- One long wall of a steel hopper in which a sludge bag hangs under a deck.
- Datum: the middle of the wall's foot, on the bag's seat. The deck's underside is 390 mm above it, and a steel bearer runs along the wall's outer face at the top.
- The hopper's end walls have their outer faces 600 mm either side of the middle. The seat reaches 616 mm.
- The bag's rim stands 8 mm above the seat.
- A 50 mm wash pipe enters 260 mm to one side and 48 mm up, through a rubber grommet made for a 60 mm hole.
- A level sensor with an M12 stud sits on the same side, at 410 mm and 35 mm up. Its body is inside the hopper, and its stud points out through the wall.
- Load: half of a full bag, 1 kN.
- Wet with pond sludge; 3 a year.

The wall hangs between bearer and seat and carries 1 kN, which any plate will do. The sensor's thread decides the thickness: 5 mm gives M12 nearly three turns, and 4 mm only 2.3. The sensor then screws in from inside the hopper, and needs no nut on the wall's outer face, under the deck.

I cut it flat from S355, which welds to the steel round it and is painted with it. It is 390 mm high, to close the space from seat to deck. At 1,216 mm long it runs 8 mm past each end wall, and the seat runs 8 mm past it in turn, so each corner has a ledge for a fillet weld.

The 60 mm hole takes the grommet, in which the pipe can slide as it warms. The pipe's underside lies 15 mm above the bag's rim, so the wash water enters from above. The 12 mm sensor hole is centred 27 mm above the rim.

The model, in build123d:

```python
"""Spout wall, drawn lying flat: y is up from its foot, and z = 0 is its outer face. The _H heights count from 470 mm below its foot."""

from build123d import *

BEAM_TOP_H = 860
HUB_T = 10
HUB_COVER_T = 6
HUB_COVER_H = BEAM_TOP_H + HUB_T + HUB_COVER_T
DECK_T = 4
DECK_H = BEAM_TOP_H + DECK_T
WELL_LID_T = 6
WELL_LID_H = HUB_COVER_H + WELL_LID_T
TANK_FLANGE_T = 20
TANK_TOP_H = DECK_H + TANK_FLANGE_T
SOCKET = 31
ELBOW_Z = 26
SPIGOT_Z = 63
BULKHEAD_UP = 11
NIPPLE_L = 105
WASH_H = 615
FEED_H, CROSS_H = [seat + BULKHEAD_UP + NIPPLE_L + ELBOW_Z for seat in (TANK_TOP_H, WELL_LID_H)]
MANIFOLD_AXIS = FEED_H - (HUB_COVER_H + BULKHEAD_UP + NIPPLE_L - SOCKET)
SPOUT_H = WASH_H - MANIFOLD_AXIS + SOCKET - SPIGOT_Z
HOPPER_Y = -260
HOPPER_L = 1200
SPOUT_WALL_T = 5
BAG_SEAT_H = 470
BAG_SEAT_RIM = 8
SPOUT_HOLE = 60
LEVEL_Y = 150
LEVEL_H = 505
HOPPER_DEEP = BEAM_TOP_H - BAG_SEAT_H


def holes(points, diameter):
    """Round holes in the sketch that is open."""
    with Locations(*points):
        Circle(diameter / 2, mode=Mode.SUBTRACT)


LEVEL_TAP = (LEVEL_Y - HOPPER_Y, LEVEL_H - BAG_SEAT_H)
width = HOPPER_L + 2 * BAG_SEAT_RIM
thickness = SPOUT_WALL_T
openings = [(-HOPPER_Y, SPOUT_H - BAG_SEAT_H, SPOUT_HOLE), (*LEVEL_TAP, 12)]

with BuildPart() as wall:
    with BuildSketch():
        Rectangle(width, HOPPER_DEEP, align=(Align.CENTER, Align.MIN))
        for x, y, diameter in openings:
            holes([(x, y)], diameter)
    extrude(amount=thickness)

result = wall.part
```
